- Upright wall of a bag gripper. It keeps a bag of up to 50 kg in line while the robot swings.
- Datum: the gripper's mounting face and centre. Heights are measured downwards.
- It is screwed to two hangers, 12 mm thick, at 165 mm left and right. Their faces towards the bag stand 187 mm from the centre. Each has M6 threads at 385 and 412 mm.
- The fingers under the bag have their tops at about 540 mm.
- At the pick, roller crests lie at 532 mm. The rollers are 60 mm thick, at 0, ±90, ±180, ±270 and ±360 mm. A gripper that comes down 50 mm too low must not strike them.
- Side load from the bag: 500 N, spread along the wall.
- Bags slide on it; dust, animal feed and seed.
- 200 a year.

Bags would soon rub through a coating, so the plate is bare 304, laser cut and passivated.

It measures 656 by 140 mm and reaches from 365 to 505 mm, which leaves 27 mm to the rollers in normal use. Seven notches, 45 mm deep and about 70 mm wide at the mouth before its corners are rounded, lie in line with the rollers. If the gripper comes 50 mm too low, the teeth between them enter the 30 mm gaps. The ends stop at ±328 mm, just inside the outer rollers' flanks at ±330.

At 3 mm it is strong and stiff enough. Beyond a hanger, 500 N spread over the length bends the 95 mm above the notches with about 10 N m. At the hanger two screw holes leave 82 mm of that, so the stress is 83 MPa, against a yield point of about 210 MPa. The ends give about 4 mm.

Four clearance holes take low-headed M6 screws from the bag's side. The notch roofs have large radii. Sharp corners at the notch mouths and raw laser-cut edges would tear bags and cut hands. So these fourteen corners have a radius of 5 mm, and all edges are rounded by 0.5 mm on both faces, after cutting and before the plate is passivated.

The model, in CadQuery:

```python
"""Side plate."""

import cadquery as cq

BOTH = (-1, 1)
CLEARANCE = 6.6  # M6

SHEET = 3
TINE_PITCH = 90
TINES = 8
TINE_XS = [TINE_PITCH * (k - (TINES - 1) / 2) for k in range(TINES)]
HANGER_X = 165
PLATE_Y = 187

plate = cq.Workplane("XZ", origin=(0, PLATE_Y, 0)).center(0, -435).rect(656, 140).extrude(SHEET)

# notches over the rollers
notch = (
    cq.Workplane("XZ", origin=(0, PLATE_Y + 1, 0))
    .polyline([(-36, -510), (36, -510), (24, -460), (-24, -460)])
    .close()
    .extrude(SHEET + 2)
    .edges("|Y and >Z")
    .fillet(22)
)
for x in TINE_XS[1:]:
    plate = plate.cut(notch.translate((x - TINE_PITCH / 2, 0, 0)))

# the plate's own corners and the mouths of the notches
plate = plate.edges("|Y and (<Z or >Z)").fillet(5)

screw_holes = (
    cq.Workplane("XZ", origin=(0, PLATE_Y + 1, 0))
    .pushPoints([(s * HANGER_X, z) for s in BOTH for z in (-385, -412)])
    .circle(CLEARANCE / 2)
    .extrude(SHEET + 2)
)
plate = plate.cut(screw_holes)

plate = plate.faces("|Y").edges().fillet(0.5)  # raw edges would tear bags and cut hands

result = plate
```
